Someone behind a rack hooks a finger into this part and pulls straight back to unlatch a data plug. Sizes in mm: x from the middle, y back from the nose's tip, z up from the nose's underside.
- Channel in the housing: 7.0 wide, floor at z 8.7, open at the rear (y 65.3). In front, a ramp starts at y 32.85, z 7.0 and climbs rearward at 18° to z 8.35 at y 37.0, and from there the floor rises evenly to 8.7 at y 52.1; the well before the ramp is at z 6.65.
- Latch tongue above: underside at z 10.0 from y 31.5 back, bending down at 45° ahead of that. A 4 mm pull must lift it by at least 0.8 near y 35; at home it must hang free.
- Stop post: 2.4 wide, y 56 to 59.
- Return spring: 2.3 across, axis z 7.35, pushes forward from y 40 with up to 6 N, in a pocket 2.6 wide.
- Cable: 6.5 across, axis z 4.0, leaves the housing below.
- Next port: 19.01 away across x, with the same plug in it.
- Pull: 50 N at most. Low friction on metal. 200,000 a year.

Sliding on metal without grease, and flexing at each pull, suits acetal. It is injection moulded in one piece with no undercut.

The stem is 6.5 wide and 1.0 thick, thin enough to bend as its front end climbs the ramp. That end is a wedge 1.7 deep with a rounded heel. In 4 mm it rises 3.35 × tan 18° − 0.05 = 1.04, and the tongue 0.94 after a 0.10 gap. Of the wedge, only the heel and a crest 0.15 high slide. At home the wedge hangs 0.4 above the well.

A slot 2.7 wide and 7.0 long round the post ends the stroke both ways. Its flanks carry 50 / 3.8 = 13 MPa. A lug 2.2 deep under the stem takes the spring.

The ring is 18.7 across and has a 15.5 bore for a fingertip. It is 3.0 thick from y 76 back, with the extra on top, and tilts up 6°, which leaves about 4 mm over the cable at its far end. The bore's edges are rounded for the finger.

The next port sets the ring's width. Plugs in neighbouring ports lie 19.01 apart, so rings 20.5 across, with a roomier bore of 17.7, would run into each other by 1.5, and a pull on one could drag the next and unlatch it. At 18.7 they clear by 0.3.

The pull sets its thickness. With 50 N spread over its rear half, the ring takes a bending moment of about 0.09 × 50 × 8.55 = 38 N·mm where it leaves the neck. Its section there, 1.6 wide and 3.0 thick, sees 38 / 1.28 = 30 MPa, and acetal yields at about 65. At only 1.2 thick it would see 38 / 0.51 = 75 MPa.

The part in FreeCAD (millimetres):

```python
"""Pull tab."""

import FreeCAD as App
import Part
from FreeCAD import Vector
from math import acos, atan2, cos, hypot, radians, sin, tan

TOP = 10.6
EDGE_R = 0.3
DRAFT_OUT = 1.0
CHANNEL_Z = 8.7
PLAY = 0.05
TAB_W, TAB_T, TAB_Z, TAB_Y = 6.5, 1.0, CHANNEL_Z + PLAY, 30.9
RING_D, RING_BORE, RING_T, RING_Y, RING_TILT, TILT_Y, NECK_Y = 18.7, 15.5, 3.0, 85.5, 6, 67.0, 70.0  # rings clear each other on a port pitch of 19.01
THICKEN_Y, THICK_Y = 73.0, 76.0  # between these the top climbs to the ring's full thickness, ahead of the bore
STROKE = 4.0
WEDGE_H, WEDGE_L, WEDGE_BACK, WEDGE_R, CREST = 1.7, 1.8, 80, 0.5, 0.15  # only its heel and its crest slide
POST_W, POST_L, POST_Y = 2.4, 3.0, 56.0  # the tab's stop
HEEL_Z = TAB_Z - WEDGE_H
SPRING_Y = 40.0
LUG_W = 2.0
LUG_L = 1.5
LUG_H = 2.2


def rounded_rect(width, y0, y1, z, r):
    """A closed wire at height z, centred on x = 0, with corners of radius r."""
    x = width / 2 - r
    centres = [(x, y1 - r), (-x, y1 - r), (-x, y0 + r), (x, y0 + r)]
    arcs = [
        Part.makeCircle(r, Vector(cx, cy, z), Vector(0, 0, 1), 90 * i, 90 * (i + 1))
        for i, (cx, cy) in enumerate(centres)
    ]
    edges = []
    for i, arc in enumerate(arcs):
        edges += [Part.makeLine(arcs[i - 1].Vertexes[-1].Point, arc.Vertexes[0].Point), arc]
    return Part.Wire(edges)


def prism(width, y0, y1, z0, z1, draft, r):
    """A block that has its sizes at z0 and narrows toward z1."""
    d = abs(z1 - z0) * tan(radians(draft))
    base = rounded_rect(width, y0, y1, z0, r)
    tip = rounded_rect(width - 2 * d, y0 + d, y1 - d, z1, r - d)
    return Part.makeLoft([base, tip], True, True)


def tab_rise(y):
    return max(y - TILT_Y, 0) * tan(radians(RING_TILT))


end, top = RING_Y + RING_D / 2 + 1, TAB_Z + TAB_T

# stem, neck and ring
# the neck's sides run from the stem's corners, tangent to the ring
angle = atan2(NECK_Y - RING_Y, TAB_W / 2) + acos(RING_D / 2 / hypot(TAB_W / 2, RING_Y - NECK_Y))
neck_x, neck_y = RING_D / 2 * cos(angle), RING_Y + RING_D / 2 * sin(angle)
stem = Part.makePolygon([
    Vector(-neck_x, neck_y, 0),
    Vector(-TAB_W / 2, NECK_Y, 0),
    Vector(-TAB_W / 2, TAB_Y, 0),
    Vector(TAB_W / 2, TAB_Y, 0),
    Vector(TAB_W / 2, NECK_Y, 0),
    Vector(neck_x, neck_y, 0),
])
ring = Part.Arc(
    Vector(neck_x, neck_y, 0), Vector(0, RING_Y + RING_D / 2, 0), Vector(-neck_x, neck_y, 0)
).toShape()
plan = Part.Face(Part.Wire(stem.Edges + [ring])).extrude(Vector(0, 0, 2 * TOP))
plan = plan.makeFillet(5, [e for e in plan.Edges if abs(e.CenterOfMass.y - NECK_Y) < 0.1])
bore = Part.makeCylinder(RING_BORE / 2, 2 * TOP, Vector(0, RING_Y, 0))
# the slot round the post ends the stroke both ways
slot = Part.Face(
    rounded_rect(POST_W + 0.3, POST_Y - STROKE, POST_Y + POST_L, 0, 0.3)
).extrude(Vector(0, 0, 2 * TOP))

# from the side: the wedge in front, and the thicker ring that tilts up from the cable
back = TAB_Y + WEDGE_L + WEDGE_H / tan(radians(WEDGE_BACK))
profile = Part.makePolygon([Vector(-RING_D, y, z) for y, z in [
    (TAB_Y, HEEL_Z), (TAB_Y + WEDGE_L, HEEL_Z), (back, TAB_Z), (TILT_Y, TAB_Z), (end, TAB_Z + tab_rise(end)),
    (end, TAB_Z + RING_T + tab_rise(end)), (THICK_Y, TAB_Z + RING_T + tab_rise(THICK_Y)), (THICKEN_Y, top + tab_rise(THICKEN_Y)),
    (TILT_Y, top), (back, top), (TAB_Y + WEDGE_R + 0.1, top + CREST), (TAB_Y, top + CREST),
    (TAB_Y, HEEL_Z),
]])
side = Part.Face(profile).extrude(Vector(2 * RING_D, 0, 0))


def cross_edges(shape):
    """The edges that run across the tab, each with its midpoint."""
    return [(e, e.CenterOfMass) for e in shape.Edges if abs(e.CenterOfMass.x) < 0.1]


side = side.makeFillet(20, [e for e, c in cross_edges(side) if abs(c.y - TILT_Y) < 0.1])
side = side.makeFillet(WEDGE_R, [
    e for e, c in cross_edges(side)
    if c.y < TAB_Y + 0.1 or (c.y < back + 0.1 and c.z < top - 0.1)
])

tab = plan.cut(bore).cut(slot).common(side)
rims = [e for e in tab.Edges if hypot(e.CenterOfMass.x, e.CenterOfMass.y - RING_Y) < 0.1]
tab = tab.makeFillet(EDGE_R, rims)  # kind to the finger
lug = prism(LUG_W, SPRING_Y - LUG_L, SPRING_Y, TAB_Z, TAB_Z - LUG_H, DRAFT_OUT, EDGE_R)  # the spring's lug
tab = tab.fuse(lug).removeSplitter()

result = tab
Part.show(result)
```
